- Holds a worm reducer at a set distance from the frame wall of a lifting robot, in line with a hole in that wall.
- Wall: 6.35 mm steel with a 60.4 mm hole. Around it are four 9 mm holes on an 85 mm circle, at 45 degrees to the vertical.
- Reducer: its face is parallel to the wall, 18 mm away. It has a spigot 70 mm across and 2.5 mm high, and four M8 threads on the same 85 mm circle.
- Its hollow shaft turns. It is 40 mm across and stands 3.5 mm out of the face; a 32 mm washer on its end reaches 8 mm.
- Loads: 48 N m of reaction torque and 0.7 kN sideways.
- Nothing may stand out beyond the wall's far side except the screw heads.
- 400 a year.

Four loose spacers would bridge the 18 mm but would not centre anything. One turned ring does both, and long M8 screws from outside the wall clamp the whole stack.

On the reducer's side a recess of 70.04 mm, 3 mm deep, takes the 2.5 mm spigot without bottoming. On the wall's side a 60 mm pilot enters the hole by 5 mm, so it ends inside the 6.35 mm sheet. The bore is 48 mm, which leaves 4 mm all round the turning shaft end.

The ring is 100 mm across, so 3 mm of metal remains outside the four 9 mm holes. The screws share the torque: 48 N m over four at 42.5 mm is about 280 N each, which clamping friction holds easily. Loads this low let me use 6061, turned from a tube slug and then drilled.

The part in FreeCAD (millimetres):

```python
"""Reducer adapter. z = 0 lies on the reducer's face, and z points to the wall, which is at z = 18."""

import math
import FreeCAD as App
import Part
from FreeCAD import Vector

CLEAR = {3: 3.4, 4: 4.5, 5: 5.5, 6: 6.6, 8: 9, 10: 11}  # ISO 273 medium
LEAD = 0.5  # lead-in chamfer
WORM_SPIGOT = 70
WORM_PCD = 85
ADAPTER_D, ADAPTER_T, ADAPTER_PILOT, ADAPTER_PILOT_L, ADAPTER_BORE = 100, 18, 60, 5, 48


def circle_of(diameter, count, start=0):
    return [(diameter / 2 * math.cos(math.radians(start + 360 * k / count)), diameter / 2 * math.sin(math.radians(start + 360 * k / count))) for k in range(count)]


def ring(d, z0, z1):
    return Part.makeCylinder(d / 2, z1 - z0, Vector(0, 0, z0))


def holes(places, d, depth, top=0):
    """Holes from (x, y) on the level top."""
    return [Part.makeCylinder(d / 2, depth, Vector(x, y, top - depth)) for x, y in places]


def rims(part, *where):
    """The circles about z of these (diameter, z)."""
    circles = [e for e in part.Edges if isinstance(e.Curve, Part.Circle)]
    return [e for e in circles if any(abs(e.Curve.Radius - d / 2) < 1e-3 and (e.Curve.Center - Vector(0, 0, z)).Length < 1e-3 for d, z in where)]


adapter = ring(ADAPTER_D, 0, ADAPTER_T)
adapter = adapter.fuse(ring(ADAPTER_PILOT, ADAPTER_T, ADAPTER_T + ADAPTER_PILOT_L)).removeSplitter()
adapter = adapter.cut(ring(ADAPTER_BORE, 0, ADAPTER_T + ADAPTER_PILOT_L))
adapter = adapter.cut(ring(WORM_SPIGOT + 0.04, 0, 3)).removeSplitter()
adapter = adapter.makeChamfer(LEAD, rims(adapter, (ADAPTER_D, 0), (ADAPTER_D, ADAPTER_T), (WORM_SPIGOT + 0.04, 0), (ADAPTER_PILOT, ADAPTER_T + ADAPTER_PILOT_L)))
adapter = adapter.cut(holes(circle_of(WORM_PCD, 4, 45), CLEAR[8], ADAPTER_T, ADAPTER_T))

result = adapter
Part.show(result)
```
